- Carries a scoring blade's arm along a ball rail, 11.5 mm per cut.
- Datum: blade centre; x across, y to the rear, z up.
- Rail carriage: face at x -7, M2 threads at y ±4, z -2.8 and -14.8.
- Blade arm: lies on a face at x -3, covers z -9 upwards (z -13 upwards round its lock screw), tips on a 2 mm pin at y 15, z -5, and is locked by an M2 screw at y 7.5, z -9.9.
- The arm's height is set from below by a screw at x -1.6, y -11.
- A 3 mm spring, 4.5 mm long in place, pushes up under the arm's tail (z -11.3) at x -1.3, y 21.3.
- Drive spring: 3.8 mm outside, on a 2.5 mm rod, at x 3.2, z -13.4; up to 2.4 N rearwards.
- Chamber floor at z -17.5; rear buffer met at y 27.3.
- Light weight helps the drive. Make 2,000 a year.

A weak spring has to move this piece briskly, so it is milled from 6061 and anodised.

The base is a 4 mm plate that fills the space between carriage and arm. It ends at z -16.9, 0.6 mm above the chamber's floor. The arm covers the upper two carriage screws, so their heads are sunk 2.1 mm; the lower two lie clear and stay on the surface.

Two blocks stand on the plate. The front one, 9 mm long, takes the drive spring in a 4.2 mm bore, 6 mm deep, and the rod runs on through a 2.8 mm hole. It also holds the M2.5 height screw upright, with its socket facing down for a key from below.

The rear block stands under the arm's tail and has a 3.2 mm pocket for the spring. Its floor at z -15.8 gives the 4.5 mm fitted length. The pivot pin is pressed into the plate.

The model, in CadQuery:

```python
"""Slider."""

import cadquery as cq

TRACK_X = -15
M2 = 2
M2_CLEAR = 2.2
GRIP = 0.02
FIBRE_Z = 30
BLADE_D = 20
BLADE_Z = FIBRE_Z - BLADE_D / 2  # the edge stands 0.06 above the clamped fibre's underside
RAIL_Z = 11.2
CARRIAGE_H = 8
CARRIAGE_HOLES = (8, 12)
SLIDER_X, SLIDER_T, SLIDER_Y, SLIDER_UNDER, SLIDER_BLOCK_X = TRACK_X + CARRIAGE_H, 4, (-15, 27.3), -16.9, 6.2
SLIDER_FACE, SLIDER_CBORE, SLIDER_SINK = SLIDER_X + SLIDER_T, 4, 2.1
SLIDER_SCREWS = [(i * CARRIAGE_HOLES[0] / 2, RAIL_Z - BLADE_Z + j * CARRIAGE_HOLES[1] / 2) for j in (1, -1) for i in (-1, 1)]
ARM_UNDER = -9
ARM_PIVOT = (15, -5)
PIVOT_D = 2
ARM_LOCK = (7.5, -9.9)
TAIL_BLOCK_X = 1.3
TAIL_BLOCK_Y = (18.5, 24)
TAIL_BLOCK_TOP = -12
ARM_SEAT, ARM_SEAT_D, ARM_SEAT_Z = (-1.3, 21.3), 3.2, -15.8  # a spring under its tail keeps the arm on the height screw
HEIGHT_SCREW, HEIGHT_SCREW_D = (-1.6, -11), 2.5
DRIVE_X, DRIVE_Z, DRIVE_SEAT, DRIVE_BORE, DRIVE_BORE_L = 3.2, 6.6, 9, 4.2, 6
ROD_D = 2.5

front, top = SLIDER_Y[0], ARM_UNDER - 1

plate = (
    cq.Workplane("XY", origin=(SLIDER_X, front, SLIDER_UNDER))
    .box(SLIDER_T, SLIDER_Y[1] - front, -SLIDER_UNDER, centered=False)
    .edges(">Y and <Z")
    .chamfer(2)
)
drive_block = cq.Workplane("XY", origin=(SLIDER_FACE, front, SLIDER_UNDER)).box(
    SLIDER_BLOCK_X - SLIDER_FACE, DRIVE_SEAT, top - SLIDER_UNDER, centered=False
)
tail_block = cq.Workplane("XY", origin=(SLIDER_FACE, TAIL_BLOCK_Y[0], SLIDER_UNDER)).box(
    TAIL_BLOCK_X - SLIDER_FACE, TAIL_BLOCK_Y[1] - TAIL_BLOCK_Y[0], TAIL_BLOCK_TOP - SLIDER_UNDER, centered=False
)

face = cq.Workplane("YZ", origin=(SLIDER_FACE, 0, 0))
end = cq.Workplane("XZ", origin=(0, front, 0))
slider = (
    plate.union(drive_block)
    .union(tail_block)
    .copyWorkplane(face)
    .pushPoints(SLIDER_SCREWS[:2])
    .cboreHole(M2_CLEAR, SLIDER_CBORE, SLIDER_SINK, SLIDER_T)
    .pushPoints(SLIDER_SCREWS[2:])
    .hole(M2_CLEAR, SLIDER_T)
    .pushPoints([ARM_LOCK])
    .hole(M2, SLIDER_T)
    .pushPoints([ARM_PIVOT])
    .hole(PIVOT_D - GRIP, SLIDER_T)
    .copyWorkplane(cq.Workplane("XY", origin=(0, 0, top)))
    .pushPoints([HEIGHT_SCREW])
    .hole(HEIGHT_SCREW_D, top - SLIDER_UNDER)
    .copyWorkplane(cq.Workplane("XY", origin=(0, 0, TAIL_BLOCK_TOP)))
    .pushPoints([ARM_SEAT])
    .hole(ARM_SEAT_D, TAIL_BLOCK_TOP - ARM_SEAT_Z)
    .copyWorkplane(end)
    .pushPoints([(DRIVE_X, DRIVE_Z - BLADE_Z)])
    .cboreHole(ROD_D + 0.3, DRIVE_BORE, DRIVE_BORE_L, DRIVE_SEAT)
)

result = slider
```
